A cabinet stands on a box-shaped plinth, and this is the board seen from the front. Measure from the middle of its lower edge and from its front face.

1. It fills the 215 mm between foot frame and case. The plinth is 930 mm wide outside.
2. The side boards are 18 mm thick and meet it with 45° mitres. No end grain may show.
3. Corner blocks, 26 mm thick, lie against its rear, 18 mm behind the front face. Their 4 × 40 screws enter at ±434 mm, at heights of 62.5 and 152.5.
4. A cleat that holds the case is joined to the rear at 0 and ±300 mm, 202.5 mm up. It has 8 mm holes 30 deep for 40 mm dowels.
5. Up to half of 260 kg rests on the board.
6. The front must match stained oak and show no fixings.
7. The yearly number is 300.

Half of 260 kg is about 1.3 kN. Over 930 × 18 mm that is only 0.08 MPa, so looks and joints decide the board, not strength.

I use 18 mm oak-veneered plywood, ripped from sheet to 215 mm and mitred at both ends. It keeps its height as the humidity changes, and the mitres hide its layers.

All holes are blind and come from the rear. The block screws bite 14 mm, so their pilot holes are 15 deep and leave 3 mm behind the show face. The three dowel holes are 12 mm deep, which with the cleat's 30 gives a 40 mm dowel 2 mm to spare. A drilling jig places them all.

CAD program (FreeCAD, mm):

```python
"""Plinth front."""

import FreeCAD as App
import Part
from FreeCAD import Vector

WIDTH = 950
PANEL_T = 18
SHELF_T = 25
PLINTH_H, PLINTH_SETBACK = 215, 10
CLEAT = 26
BLOCK_SCREW = (4, 40)
END_SCREWS = (-45, 45)
DOWEL_D = 8
DOWEL_IN_PANEL = 12
CLEAT_DOWELS = (-300, 0, 300)
PILOT = {2.9: 2, 3: 2, 3.5: 2.5, 4: 2.8, 4.2: 3}  # drill for each screw
TIP_ROOM = 1
HANDS = (-1, 1)  # left and right end, seen from the front; the sign of x
PLINTH_L = WIDTH - 2 * PLINTH_SETBACK
CLEAT_IN = PANEL_T + CLEAT / 2
BLOCK_Y = PLINTH_L / 2 - CLEAT_IN


def bore(body, points, d, depth):
    """Holes in the back face, at these (x, z)."""
    return body.cut([
        Part.makeCylinder(d / 2, depth, Vector(x, PANEL_T, z), Vector(0, -1, 0))
        for x, z in points
    ])


def pilot(body, points, screw, grip):
    """Pilot holes for screws that first pass through a piece of this grip."""
    return bore(body, points, PILOT[screw[0]], screw[1] - grip + TIP_ROOM)


def mitred(length, width, height, ends):
    """A rail whose ends toward these signs of x are mitred."""
    outline = Part.makePolygon([
        Vector(-length / 2, 0, 0),
        Vector(length / 2, 0, 0),
        Vector(length / 2 - width * (1 in ends), width, 0),
        Vector(-length / 2 + width * (-1 in ends), width, 0),
        Vector(-length / 2, 0, 0),
    ])
    return Part.Face(outline).extrude(Vector(0, 0, height))


def plinth_holes(body):
    body = pilot(body, [(s * BLOCK_Y, PLINTH_H / 2 + z) for s in HANDS for z in END_SCREWS], BLOCK_SCREW, CLEAT)
    return bore(body, [(x, PLINTH_H - SHELF_T / 2) for x in CLEAT_DOWELS], DOWEL_D, DOWEL_IN_PANEL)


board = mitred(PLINTH_L, PANEL_T, PLINTH_H, HANDS)
result = plinth_holes(board)
Part.show(result)
```
